This is the floor of a small four-rotor aircraft, and everything else is fixed to it. Origin at the centre, x to the left, y to the tail, in mm.

Four arms lie on its top face, each with M3 screws at (±20, ±27) and (±10.5, ±36), and each lifting up to 25 N at (±111.5, ±96.5). M3 posts stand at (±16, -70) and (±10.5, 83). A circuit board stands on M3 screws at (±15.25, ±15.25), 3 mm up. Soldered ends under it, within x ±9 and y ±24, need open air; its heat arrives through soft pads, 7.5 x 23, at (±15.25, 0). A video transmitter has M3 holes at (±10, 50) and (±10, 70). Two upright camera plates have tabs 2.5 x 3.3 and 1.8 deep at (±10.75, -66) and (±10.75, -52). A cable tie, 1 x 2.5, passes down at (±4.8, 37).

Outdoor use, 2,000 a year.

All the interfaces lie in one plane, so a flat plate does the job, laser-cut with all its openings and then anodised. No tooling is needed for 2,000.

The weakest section runs through the board's screw holes. There the middle window leaves a strip 8.5 mm wide on each side, or 5.3 mm beside the 3.2 mm hole. Suppose that both arms at one end lift 25 N and nothing above helps: 50 N x 81 mm / (2 x 5.3 x 3² / 6 mm³) gives about 255 MPa. That asks for 7075-T6 at 3 mm, with a yield near 480 MPa.

The window spans x ±11 and y ±25, which clears the soldered ends and still leaves metal under the whole of both heat pads. The plate widens to 51 mm where the arms lie and narrows to 39 mm beside the board. The tabs' slots are 2.8 x 4.6 mm, so their rounded ends stay clear of the tabs' corners.

The part in CadQuery (millimetres):

```python
"""Bottom plate."""

import math
import cadquery as cq

BOTTOM_T = 3
CHEEK_T = 2.5
FRONT_POST, MID_POST, REAR_POST = (16, -70), (10.5, 36), (10.5, 83)
ARM_BOLT = (20, 27)
STACK_PITCH = 30.5  # the standard 30.5 mm square of flight stacks
VTX_PITCH, VTX_Y = 20, 60  # the standard 20 mm square
M3_CLEAR = 3.2
CORNERS = [(1, -1), (-1, -1), (-1, 1), (1, 1)]  # front left, front right, rear right, rear left
LEAD_TIE, TIE_SLOT = (5.4, 37), (2.2, 3.2)  # where the tie of the battery's leads passes through the frame
TAIL_END = 88
NOSE_EDGE = [(6, -83, 1.5), (8, -85.5, 2), (14, -85.5, 6), (19, -79, 10), (21.5, -68, 6)]
BOTTOM_HALF = [*NOSE_EDGE, (15, -60, 6), (15.5, -43, 10), (25.5, -31, 5), (25.5, -22, 4), (19.5, -16, 6), (19.5, 16, 6), (25.5, 22, 4), (25.5, 31, 5),
               (15, 43, 10), (15, 76, 5), (16.5, TAIL_END, 5), (7, TAIL_END, 3), (4, 84, 3)]
BOTTOM_WINDOWS = [[(7, -66, 3), (7, -43, 3)], [(11, -25, 4), (11, 25, 4)],  # halves; the middle one leaves air under the soldered ends of the pack's leads and the capacitors
                  [(6, 44, 3), (6, 53, 2), (10, 55.5, 2), (10, 64.5, 2), (6, 67, 2), (6, 80, 3)]]
CHIN_WINDOW = [(1.2, -80, 1.2), (8, -77, 1.2), (1.2, -68, 1.2)]
CAMERA_W = 19  # the standard 19 mm "micro" camera bay, M2 side screws
CHEEK_X = (CAMERA_W + CHEEK_T) / 2
SLOT_W = 2.8
SLOT_L = 4.6
FOOT_TABS_Y = (-66, -52)


def outline(corners):
    """A closed wire from corners (x, y, radius): straight sides and tangent arcs."""
    path = cq.Workplane("XY")
    for i, (x, y, r) in enumerate(corners):
        before, after = corners[i - 1], corners[(i + 1) % len(corners)]
        at = cq.Vector(x, y)
        back, on = (cq.Vector(*before[:2]) - at).normalized(), (cq.Vector(*after[:2]) - at).normalized()
        half = back.getAngle(on) / 2
        run = r / math.tan(half)
        start, end = at + back * run, at + on * run
        middle = at + (back + on).normalized() * (r / math.sin(half) - r)
        path = path.lineTo(start.x, start.y) if i else path.moveTo(start.x, start.y)
        path = path.threePointArc((middle.x, middle.y), (end.x, end.y))
    return path.close()


def flipped(corners, sx=-1, sy=1):
    return [(sx * x, sy * y, *rest) for x, y, *rest in corners]


def whole(half):
    return half + flipped([c for c in half if c[0]])[::-1]


def pair(at):
    return [(at[0], at[1]), (-at[0], at[1])]


def four(at):
    return [(sx * at[0], sy * at[1]) for sx, sy in CORNERS]


def slots(points, width, length, radius):
    return cq.Workplane("XY").pushPoints(points).rect(width, length).extrude(BOTTOM_T).edges("|Z").fillet(radius)


STACK_HOLES = four((STACK_PITCH / 2, STACK_PITCH / 2))
VTX_HOLES = [(x, VTX_Y + y) for x, y in four((VTX_PITCH / 2, VTX_PITCH / 2))]
TOP_SCREWS = pair(FRONT_POST) + four(MID_POST) + pair(REAR_POST)

plate = outline(whole(BOTTOM_HALF)).extrude(BOTTOM_T)
for window in (*map(whole, BOTTOM_WINDOWS), CHIN_WINDOW, flipped(CHIN_WINDOW)):
    plate = plate.cut(outline(window).extrude(BOTTOM_T))
plate = plate.cut(slots(pair(LEAD_TIE), *TIE_SLOT, 0.5))
plate = plate.cut(slots([at for y in FOOT_TABS_Y for at in pair((CHEEK_X, y))], SLOT_W, SLOT_L, 1))

result = (
    plate.faces(">Z").workplane(origin=(0, 0, BOTTOM_T))
    .pushPoints([*TOP_SCREWS, *four(ARM_BOLT), *STACK_HOLES, *VTX_HOLES])
    .hole(M3_CLEAR)
)
```
